The plastic leg housings of a gait trainer carry flat trim strips on their front faces, ten to a machine and fifty a year, wiped with disinfectant and knocked now and then but otherwise unloaded. From the strip's centre, the housing has three 1.7 mm pilot holes through its 3 mm wall, 6.5 mm to one side, at heights −45, 0 and 45, for 2.2 × 4.5 mm screws. In two of the ten places the strip must also hide three 8 mm screw wells, 6 mm to the other side at heights 10, 23 and 48; the flat it lies on is about 30 mm wide and 119 mm long, but on the two inner thigh housings it narrows to 19 mm at the strip's lower end, and the same strip has to suit left and right legs.

The screw sets the thickness. It is 4.5 mm long and the housing wall is 3 mm, so a 1.5 mm strip lets it use the whole wall without its tip coming through.

The wells set the outline. They reach 10 mm to one side of centre and 52 mm up. A strip of 22 × 118 mm covers them with a margin and fits the flat in eight of the ten places. On the two inner thigh housings one long edge overhangs the flat by up to 4 mm at the lower end, where the housing rounds away and leaves a gap of up to 0.4 mm. A narrower strip would bare the wells, so that gap is closed with a bead of silicone sealant at fitting, to keep dirt and disinfectant out.

The three 2.6 mm holes lie 6.5 mm off centre, on the side away from the wells, so the screws bite into solid wall. They are evenly spaced about the middle. Given half a turn, the strip fits the other leg, and one part does for all ten places.

Aluminium sheet stands wiping and knocks. The strip is laser-cut flat, with corners rounded to 2 mm, and painted to match the housings.

CAD program (CadQuery, mm):

```python
"""Cover strip."""

import cadquery as cq

SKIN = 1.5
STRIP = (22, 118)
STRIP_SCREWS = [(-6.5, z) for z in (-45, 0, 45)]

strip = (
    cq.Workplane("XZ")
    .rect(*STRIP)
    .extrude(SKIN)
    .edges("|Y")
    .fillet(2)
)
strip = (
    strip.copyWorkplane(cq.Workplane("XZ"))
    .pushPoints(STRIP_SCREWS)
    .circle(2.6 / 2)
    .cutBlind(SKIN)
)

result = strip
```
